- Upright wall of a quadcopter's camera pod, the same piece left and right. Datum (x aft, h up): hub centre, on the hub plate.
- Camera: M2 pivot at (-45.8, 20.3). A second M2 screw, 9.2 mm from it, lies straight aft at level and swings 45° down as the camera tilts up. The lens reaches 26 mm from the pivot.
- M3 cross members at (±36.8, 5), (-46, 42), (0, 32), (45.7, 34).
- Boards wider than the pod pass through below: x ±18, up to h = 25.
- Top plate: 70 x 2 mm, underside at h = 35, gapped for upstands at x = ±9.6 to ±23; end tongues 1 mm thick, 1.5 long.
- Shelf tab: 7 x 2 mm, centred at (35.3, 15).
- Two 20 mm battery straps pass under the top plate.
- Load: battery, 15 N down or forward.
- 6,000 a year.

The boards decide the shape: a bridge with two feet and an arch 27.7 mm high between them. I rout it from 1.5 mm carbon-epoxy, listed as phenolic laminate, the shop's nearest grade; being flat, it serves on either side.

Ahead of the arch a rounded cheek surrounds the camera out to x = -69.8. It covers the lens from about 37° of tilt; lower down, the lens stands up to 2 mm ahead of the cheek's foremost edge. The lock slot runs from 16° above level to 54° below, more than the tilt needs, and its ends are the stops.

Along the top, recesses take the top plate flush, and notches catch its tongues. Tab corners have 0.8 mm reliefs so that square edges seat. The shelf's slot has its reliefs up and down, which keeps its ends flat.

The strap slots are 22 x 2 mm. Only 1.8 mm is left above them under the seat, and 1.5 mm at a relief, the weakest spot in a sideways blow. Two teardrop windows lighten the cheek; the rows of small holes save only about 0.2 g.

The model, in build123d:

```python
"""Side plate."""

import math
from build123d import *

PLATE_T = 2
THIN_T = 1.5
M3_HOLE, M2_HOLE = 3.2, 2.2
RELIEF_R = 0.8  # in a corner that takes a square edge
PLAY = 0.05
POD_H = 37
FOOT_IN, FOOT_OUT = 32.7, 41.3
FOOT_X, FOOT_H = 36.8, 5
LOW_POSTS = [(-FOOT_X, FOOT_H), (FOOT_X, FOOT_H)]
HIGH_POSTS = [(-46, 42), (0, 32), (45.7, 34)]
TOP_L = 70
TAB_FROM, TAB_TO = 9.6, 23
CATCH_L = 1.5
CATCH_T = 1
STRAP_X, STRAP_H, STRAP_L, STRAP_W = 23.7, 32.2, 22, 2  # 20 mm battery straps pass through both side plates, and press the pack down on the top plate
CHEEK = [(-46.6, 8.2, 28), (-69.8, 17.2, 16), (-69.8, 35.7, 14.5), (-56.3, 46.3, 22), (-44.6, 46.3, 5.5), (-39.8, POD_H, 2.5)]  # x, h, radius
TAIL = [(47.6, POD_H, 3), (49.5, 33, 3), (42.3, 22.3, 35), (40.5, 4.5, 12)]
ARCH = [(30, 14.8, 35), (20.7, 27.7, 12)]
CHEEK_HOLES = [(-52.4, 42.3), (-57.4, 40), (-61.5, 36.8), (-56.4, 30.7)]
RIM_HOLES = [(-65, 33), (-66.1, 27.9), (-65.1, 22.8), (-61.8, 18.6), (-57, 16.1), (-52, 14), (-47.4, 11.5), (-43.3, 8.2)]
TAIL_HOLES = [(27.8, 25.3), (35.8, 26.7), (42, 26.7), (30.8, 20.3), (39.5, 20.3), (37.4, 10.2)]
ARCH_HOLES = [(-26.2, 25.2), (-29.2, 20.3), (-32.3, 14.6), (-34.2, 9.6)]
CHEEK_HOLE_D, RIM_HOLE_D, ARCH_HOLE_D = 3, 2.5, 2
PIVOT = (-45.8, 20.3)
DROP_ANGLES, DROP_FROM, DROP_TO, DROP_TIP_R, DROP_R = (108, 162), 5.5, 12.3, 1, 2.6
LOCK_R, LOCK_W, LOCK_FROM, LOCK_TO = 9.2, 2.5, 16, -54
TAIL_X = 35.3
TAIL_H = 14
TAIL_TAB = 7


def turned(x, y, angle):
    c, s = math.cos(math.radians(angle)), math.sin(math.radians(angle))
    return x * c - y * s, x * s + y * c


def polar(radius, angle, about=(0, 0)):
    x, y = turned(radius, 0, angle)
    return about[0] + x, about[1] + y


def mirrored(corners):
    return [(-x, y, r) for x, y, r in reversed(corners)]


def outline(corners):
    """A sketch through corners (x, y, radius)."""
    with BuildSketch() as sketch:
        Polygon(*[c[:2] for c in corners], align=None)
        for x, y, radius in corners:
            if radius:
                fillet(sketch.vertices().sort_by_distance((x, y, 0))[0], radius)
    return sketch.sketch


def reliefs(corners):
    """Dog-bones at corners (x, y, way to the open side in x, the same in y)."""
    step = (RELIEF_R - 0.05) / math.sqrt(2)
    with BuildSketch() as sketch:
        with Locations(*[(x + sx * step, y + sy * step) for x, y, sx, sy in corners]):
            Circle(RELIEF_R)
    return sketch.sketch


seat, end = POD_H - PLATE_T, TOP_L / 2 + PLAY
steps = [(TAB_FROM, seat, 0), (TAB_FROM, POD_H, 0), (TAB_TO, POD_H, 0), (TAB_TO, seat, 0), (end, seat, 0), (end, POD_H, 0)]
arch = [(FOOT_IN, 0, 0)] + ARCH
slot_l, slot_w, slot_h = TAIL_TAB + 2 * PLAY, PLATE_T + 2 * PLAY, TAIL_H + PLATE_T / 2
with BuildPart() as plate:
    extrude(outline([(-FOOT_OUT, 0, 0)] + CHEEK + mirrored(steps) + steps + TAIL + [(FOOT_OUT, 0, 0)] + arch + mirrored(arch)), THIN_T, dir=(0, 0, 1))
    with BuildSketch():
        for places, d in ((LOW_POSTS + HIGH_POSTS, M3_HOLE), ([PIVOT], M2_HOLE), (CHEEK_HOLES, CHEEK_HOLE_D), (RIM_HOLES + TAIL_HOLES, RIM_HOLE_D), (ARCH_HOLES, ARCH_HOLE_D)):
            with Locations(*places):
                Circle(d / 2)
        with Locations((-STRAP_X, STRAP_H), (STRAP_X, STRAP_H)):
            SlotOverall(STRAP_L, STRAP_W)
        with Locations((TAIL_X, slot_h)):  # the tail plate's slot; its reliefs go up and down, and leave the ends flat
            Rectangle(slot_l, slot_w)
            with GridLocations(slot_l - 2 * RELIEF_R, 0, 2, 1):
                SlotCenterToCenter(slot_w, 2 * RELIEF_R, rotation=90)
        with Locations((0, seat + (CATCH_T + PLAY) / 2)), GridLocations(TOP_L + CATCH_L, 0, 2, 1):  # notches for the top plate's tongues
            SlotCenterToCenter(CATCH_L, CATCH_T + PLAY)
    extrude(amount=THIN_T, mode=Mode.SUBTRACT)
    with BuildSketch():  # tilt lock slot
        with BuildLine(mode=Mode.PRIVATE):
            path = CenterArc(PIVOT, LOCK_R, LOCK_TO, LOCK_FROM - LOCK_TO)
        SlotArc(path, LOCK_W)
    extrude(amount=THIN_T, dir=(0, 0, 1), mode=Mode.SUBTRACT)
    flare = 90 + math.degrees(math.asin((DROP_R - DROP_TIP_R) / (DROP_TO - DROP_FROM)))
    for way in DROP_ANGLES:  # teardrop windows
        tip = [polar(DROP_TIP_R, way + a, polar(DROP_FROM, way, PIVOT)) for a in (flare, 180, -flare)]
        bulb = [polar(DROP_R, way + a, polar(DROP_TO, way, PIVOT)) for a in (-flare, 0, flare)]
        with BuildSketch():
            with BuildLine():
                ThreePointArc(*tip)
                Line(tip[2], bulb[0])
                ThreePointArc(*bulb)
                Line(bulb[2], tip[0])
            make_face()
        extrude(amount=THIN_T, dir=(0, 0, 1), mode=Mode.SUBTRACT)
    extrude(reliefs([(side * x, seat, side * way, 1) for side in (1, -1) for x, way in ((TAB_FROM, -1), (TAB_TO, 1))]), THIN_T, mode=Mode.SUBTRACT)

result = plate.part
```
